At the bow of a foam-filled float hull, one upright bolt holds down an air tube. The block carries the bolt's pull into the hull.

Datum: the tube's axis, which runs across the hull.

- Bolt: M8 x 40 socket head, head 13 mm in diameter and 8 high, inserted from below, 20 mm aft of the datum.
- Its thread must engage at least 12 mm of an insert that lies 37.5 to 52.5 mm below the datum.
- Upper skin: its inner face is a cylinder of 61.7 mm radius about the datum.
- Lower skin: its inner face is about 89 mm below the datum at the bolt, and falls aft at some 19 degrees.
- The head may not stand out of the hull.
- Pull on the bolt: 1,500 N upward.
- The foam around the block bears only 0.25 MPa.
- Wet with sea water; 150 needed a year.

A bolt head on foam would sink in: 1,500 N on its 69 mm² ring makes 22 MPa against 0.25. So a solid piece fills the height between the skins and is glued to both. PA12 takes the 22 MPa under the head.

The top follows the upper skin's cylinder and the underside follows the sloping lower skin, each with a 0.1 mm glue line. Powder printing makes both curved faces without a tool.

In plan the block is a slot shape, about 69 x 29 mm at the bottom. Its top offers about 1,550 mm² of glue, which 1,500 N loads with about 1 MPa. The sides narrow upward by 2 degrees, so an upward pull wedges the block into the foam.

The bolt seats 78 mm below the tube's axis, from where the 40 mm shank reaches 14.5 mm into the insert. A 15 mm pocket sinks the head, and the 9 mm hole above gives 0.5 mm a side to line up the tube.

CAD program (CadQuery, mm):

```python
"""Bow block. x runs across the hull, y aft and z up; the brief's datum, the tube's axis, lies at y = 60, z = 171."""

import math
import cadquery as cq

TUBE_R = 60
TUBE_Z = 171  # height of its axis
BOW_L = 220
SKIN = 1.7
BOND = 0.1  # glue line
BOTTOM_HALF = 400
BOTTOM_ROWS = [
    (25, 106, 172), (55, 89, 164), (95, 75, 154), (140, 63, 141), (200, 52, 126), (270, 46, 111), (345, 43, 102), (420, 43, 101),
    (490, 43, 101), (545, 43, 101), (580, 44, 101), (607, 48, 100), (629, 58, 99), (645, 74, 97), (655, 93, 95), (661, 114, 93),
]
CORE_DRAFT = 2
BOLT_Y = 80
BOLT_SEAT_Z = 93
BOLT_HOLE = 9
BOLT_POCKET = 15
BLOCK = (70, 30)


def bottom_face(wall):
    """The bottom, lofted through arcs; the face so far inside it."""
    arcs = [
        cq.Wire.assembleEdges([
            cq.Edge.makeThreePointArc(
                cq.Vector(-BOTTOM_HALF, y, side), cq.Vector(0, y, keel), cq.Vector(BOTTOM_HALF, y, side)
            )
        ])
        for y, keel, side in BOTTOM_ROWS
    ]
    outer = next(f for f in cq.Solid.makeLoft(arcs).Faces() if f.geomType() != "PLANE")
    u0, u1, v0, v1 = outer._uvBounds()
    steps = [k / 60 for k in range(61)]
    middle, _ = outer.normalAt((u0 + u1) / 2, (v0 + v1) / 2)
    way = wall * math.copysign(1, middle.z)

    def inside(u, v):
        normal, point = outer.normalAt(u0 + u * (u1 - u0), v0 + v * (v1 - v0))
        return point + normal * way

    return cq.Face.makeSplineApprox([[inside(u, v) for u in steps[::4]] for v in steps], tol=0.01)


def block_body():
    """The bow block's sides, run on through both skins."""
    return (
        cq.Workplane("XY", origin=(0, BOLT_Y, BOLT_SEAT_Z - TUBE_R / 2))
        .slot2D(*BLOCK)
        .extrude(TUBE_R, taper=CORE_DRAFT)
    )


above_bottom = cq.Solid.extrudeLinear(bottom_face(SKIN + BOND), cq.Vector(0, 0, TUBE_R))
tube = (
    cq.Workplane("YZ", origin=(0, TUBE_R, TUBE_Z))
    .circle(TUBE_R + SKIN + BOND)
    .extrude(BOW_L / 2, both=True)
)
bolt_seat = cq.Workplane("XY", origin=(0, BOLT_Y, BOLT_SEAT_Z))

result = (
    block_body()
    .intersect(cq.Workplane(obj=above_bottom))
    .cut(tube)
    .cut(bolt_seat.circle(BOLT_HOLE / 2).extrude(TUBE_R))
    .cut(bolt_seat.circle(BOLT_POCKET / 2).extrude(-TUBE_R))
)
```
